The output of a wheel's planetary reducer has to be joined to the hub, and this piece does it: it holds three planet pins and turns with the wheel. Take the hub's inner face as datum. The hub has six 3.4 mm screw holes on a 46 mm circle, at 30° and every 60° on, and is screwed from outside. A bearing of 28 mm outside diameter stands 3.5 mm out of its middle. The pins, 5 mm thick, stand 21.6 mm from the axis at 0, 120 and 240°. They carry planets 8 mm wide that end 4 mm from the face, with a 0.5 mm washer before each. The hub's cavity is 72 mm across. Peak torque is 25 N m, or 386 N at the middle of each planet. It runs in grease; 800 a year.

Four millimetres less the washer leave 3.5 mm for the whole thickness, and the pins stand out on one side only. Each pin's load acts 6.25 mm from the middle of its hole: 386 × 6.25 = 2,410 N mm. That makes about 260 MPa at the edge of a hole 5 mm wide and 3.5 mm deep. Aluminium would be at its yield point there, so I use 42CrMo4.

The piece is a flat ring of 56 mm, turned and parted off. Its 28 mm bore fits round the bearing's projecting half, which centres it on the hub.

The pin holes are reamed to 4.98 mm for a press fit. They are made in one set-up with the bore, which centres them, and the six M3 threads, so that the three planets share the load. At 25 N m each screw has to pass on 25 / (6 × 0.023) = 181 N by clamping the ring to the hub.

CAD program (CadQuery, mm):

```python
"""Second carrier. The hub's inner face lies at z = 26, and the pins stand out toward -z."""

import cadquery as cq

MODULE = 0.8
SUN_TEETH = (18, 36)
PLANET_TEETH = (27, 18)
CARRIER_W = (10.5, 22.5)
CARRIER_T = (2.5, 3.5)
ORBIT = [MODULE * (s + p) / 2 for s, p in zip(SUN_TEETH, PLANET_TEETH)]
PIN_D = 5
CARRIER_PCD = 46
CARRIER_END = CARRIER_W[1] + CARRIER_T[1]

result = (
    cq.Workplane("XY", origin=(0, 0, CARRIER_W[1]))
    .circle(28)
    .circle(14)
    .extrude(CARRIER_T[1])
    .edges("%CIRCLE")
    .chamfer(0.3)
    # planet pins
    .faces(">Z")
    .workplane(origin=(0, 0, CARRIER_END))
    .polarArray(ORBIT[1], 0, 360, 3)
    .hole(PIN_D - 0.02)
    # carrier screws
    .faces(">Z")
    .workplane(origin=(0, 0, CARRIER_END))
    .polarArray(CARRIER_PCD / 2, 30, 360, 6)
    .hole(3)
)
```
